A robot charges through copper strips set in the face of a plastic block, and this part carries the current from a strip through the block to a cable lug behind it, up to 15 A, while an M3 screw clamps strip, part and lug together. Measured from the block's back face, the strip's underside lies 6 mm in, at the end of a 6.0 mm hole; the strip's own screw hole is 3.4 mm, and neighbouring holes are 14 mm apart. The joint must stay tight for years in damp galleries at up to 40 °C, and 120 are needed a year.

Plastic creeps under a screw, and a charging joint that loosens gets hot. So the clamp force has to run through metal from strip to lug, and the part becomes a flanged bush.

- **Length:** 6 mm under the flange, equal to the depth of the hole. It must not come out shorter, or the strip rests on plastic.
- **Body:** 5.9 mm, a loose fit in the 6.0 mm hole, with a small chamfer to start it. The bore is 3.2 mm for the M3 screw.
- **Contact:** the tip touches the strip on a ring from 3.4 to 5.3 mm, about 13 mm². At 15 A that is 1.2 A/mm².
- **Flange:** 9 mm by 1.5 mm gives the lug a broad seat and leaves 5 mm to the next flange.

Free-cutting brass is turned, drilled and parted from the bar in one chucking, so bore and faces are true to each other. It is tumbled, then nickel-plated against damp.

The model, in build123d:

```python
"""Strip bush."""

from build123d import *

CHARGE_BLOCK = (150, 48, 10)
CHARGE_SLOT = (100.6, 10.6, 4)
STRIP_BUSH = 6
STRIP_BUSH_FLANGE = (9, 1.5)


def turned(outline):
    """A solid of revolution about Z from its (diameter, height) corners."""
    return Solid.revolve(Face(Wire.make_polygon([(d / 2, 0, z) for d, z in outline])), 360, Axis.Z)


(flange, thick), length = STRIP_BUSH_FLANGE, CHARGE_BLOCK[2] - CHARGE_SLOT[2]
with BuildPart() as bush:
    add(turned([(3.2, -thick), (flange, -thick), (flange, 0), (STRIP_BUSH - 0.1, 0), (STRIP_BUSH - 0.1, length - 0.3), (STRIP_BUSH - 0.7, length), (3.2, length)]))

result = bush.part
```
